Where a robot's black 16 mm forearm tube enters the moulded wrist fork, the fork ends in a flat round face 25 mm across, made of two halves with a seam between them. This piece finishes that joint: it sits on the tube against the face, covers the edge where the halves may not quite match, and leads the eye down to the tube. It carries no working load but gets gripped when students lift the arm, and there is plenty of free tube toward the elbow; 3,000 are needed a year, for dry rooms.

A ring on a round tube is a turning job. It comes from aluminium tube in one chucking, bore and outside together, and is anodised black to match the forearm. A mould for so small a ring would be one more tool to pay for.

The bore is 16.1 mm, which slides over the tube and leaves 0.05 mm all round for adhesive. At 6.5 mm long it bonds on about 330 mm², ample for a hand's grip.

Against the fork the collar is 25.4 mm across, 0.2 mm proud of the face all round, so a small step between the halves stays hidden. That rim is 2.2 mm wide. A cone then brings it down to 20.6 mm, and a slight taper to 19.6 mm at the end, where the wall is still 1.75 mm.

CAD program (FreeCAD, mm):

```python
"""Fork collar."""

import FreeCAD as App
import Part
from FreeCAD import Vector

TUBE_D = 16
ROOT_R = 12.5
COLLAR_L, COLLAR_BORE = 6.5, TUBE_D + 0.1
COLLAR = ((ROOT_R + 0.2, 0), (ROOT_R + 0.2, 2.2), (10.3, 4.6), (9.8, COLLAR_L))

profile = ((COLLAR_BORE / 2, 0), *COLLAR, (COLLAR_BORE / 2, COLLAR_L))
points = [Vector(r, 0, h) for r, h in profile]
face = Part.Face(Part.makePolygon(points + points[:1]))
collar = face.revolve(Vector(0, 0, 0), Vector(0, 0, 1), 360)

result = collar
Part.show(result)
```
